To open a pool robot's filter lid, the owner slides a catch with one thumb; when the lid drops, the catch must engage by itself and hold against a 50 N tug. It lives in a tray on the lid, 59 mm wide. From the edge of the fixed bridge and the tray's floor, the bridge's underside is 4.7 mm up, a post for a spring of 5 mm outside diameter stands at 22.7 mm, the tray ends at 40.2 mm, and two slots in its 2.5 mm floor, 6.8 mm wide and centred 16 mm to each side, let a boss move from 16.7 to 21.7 mm. Sun, grit and pool water reach all of it. Quantity: 80,000 a year.

Grit and water rule out grease, so the slide is acetal, in a UV-stabilised grade, because plain acetal turns brittle in the sun. It is a hollow cap, 58.4 mm wide and 9.3 mm high with 2 mm walls, and three raised bars give the thumb a hold.

Five ribs, each 3 mm wide, form the nose. It reaches 3.3 mm under the bridge, so the 5 mm travel clears it by 1.7 mm. The nose slopes underneath, and a falling lid pushes it back against the spring. Its top is 1 mm below the bridge, which lets it spring in even when the slide is tipped up in its play. A 50 N tug at the nose's tip gives about 7 MPa at the ribs' root and at most about 12 MPa, 0.7 mm from the tip, where the slope leaves them 1.1 mm high. Acetal yields at about 60 MPa.

Two bosses go down through the tray's slots. They limit the travel, and screws with washers from below keep the latch in. Two inner ribs guide the spring.

The model, in CadQuery:

```python
"""Lid latch.

y is measured from the robot's middle and z from the pool's floor. The bridge's edge is at y = 43.3
(BRIDGE_Y less 0.1 for its draft), and the tray's floor is at z = 246.5.
"""

import math
import cadquery as cq

WALL, THIN, RIB = 2.5, 2.0, 1.6
DRAFT, LEAST_DRAFT = 1.0, 0.6
PLAY = 0.2  # a side, where mouldings run or slide
LARGE, MEDIUM, SMALL = 4.2, 3.5, 2.9  # thread-forming screws
PILOT = {LARGE: 3.5, MEDIUM: 2.9, SMALL: 2.4}
BOSS = {LARGE: 9, MEDIUM: 7.5, SMALL: 6.4}
BRIDGE_Y = 43.4
CATCH_Z = 251.2
TRAY_X, TRAY_END, TRAY_FLOOR, LATCH_TRAVEL = 29.5, 83.5, 246.5, 5
LATCH_BACK, LATCH_SCREWS, LATCH_POST_Y = 43.7, ((-16, 60), (16, 60)), 66


def slope(degrees):
    return math.tan(math.radians(degrees))


def stepped(outline, levels):
    """The oblong (u0, u1, v0, v1, radius) grown through (level, inset) pairs, for drafts and chamfers."""
    u0, u1, v0, v1, radius = outline
    sections = []
    for level, inset in levels:
        section = cq.Sketch().rect(u1 - u0 - 2 * inset, v1 - v0 - 2 * inset)
        if radius:
            section = section.vertices().fillet(radius - inset).reset()
        sections.append(section.moved(cq.Location(cq.Vector((u0 + u1) / 2, (v0 + v1) / 2, level))))
    return cq.Workplane("XY").placeSketch(*sections).loft(ruled=True)


def drafted(outline, start, end, draft=DRAFT, inset=0):
    """An extrusion that has its size at start and narrows toward end."""
    return stepped(outline, ((start, inset), (end, inset + abs(end - start) * slope(draft))))


def peg(d, start, end, at, draft=DRAFT):
    """A round boss or hole that has its size at start and narrows toward end."""
    height = end - start
    return cq.Workplane(obj=cq.Solid.makeCone(d / 2, d / 2 - height * slope(draft), height, cq.Vector(*at, start)))


LATCH_UNDER, LATCH_TOP, LATCH_TIP = TRAY_FLOOR + PLAY, 256, BRIDGE_Y - 3.4
NOSE_TOP = CATCH_Z - 1  # low enough to spring under the bridge while the latch is tipped up in its play

# A thumb slide whose nose lies under the bridge, and is pushed back by its slope as the lid shuts
plan = (-TRAY_X + 0.3, TRAY_X - 0.3, LATCH_BACK, TRAY_END - LATCH_TRAVEL - 0.3, 4)
nose = (
    cq.Workplane("YZ")
    .polyline([
        (LATCH_BACK + 1.5, LATCH_UNDER),
        (LATCH_TIP + 4, LATCH_UNDER),
        (LATCH_TIP, NOSE_TOP - 0.5),
        (LATCH_TIP + 0.05, NOSE_TOP),
        (LATCH_BACK + 1.5, NOSE_TOP),
    ])
    .close()
    .extrude(1.5, both=True)
)

latch = stepped(plan, ((LATCH_UNDER, 0), (LATCH_TOP - 1, 0.2), (LATCH_TOP, 1.2)))
latch = latch.cut(drafted(plan, LATCH_UNDER, LATCH_TOP - THIN, inset=THIN))
for x in (-12, -6, 0, 6, 12):
    latch = latch.union(nose.translate((x, 0, 0)))
for y, rise in ((58, 0.8), (63, 1.2), (68, 2.5)):
    latch = latch.union(drafted((-22, 22, y, y + THIN, 0.9), LATCH_TOP - 1, LATCH_TOP + rise, 5))
for x in (-3.7, 3.7):
    rib = (x - RIB / 2, x + RIB / 2, LATCH_BACK + 1, LATCH_POST_Y + 2, 0)
    latch = latch.union(drafted(rib, LATCH_TOP - 1, LATCH_UNDER + 0.5))
for at in LATCH_SCREWS:
    latch = latch.union(peg(BOSS[SMALL], TRAY_FLOOR - WALL - PLAY, LATCH_TOP - 1, at, -LEAST_DRAFT))
    # The cored hole in which a thread-forming screw cuts its thread
    latch = latch.cut(peg(PILOT[SMALL], TRAY_FLOOR - WALL - PLAY, LATCH_TOP - THIN, at, LEAST_DRAFT))

result = latch
```
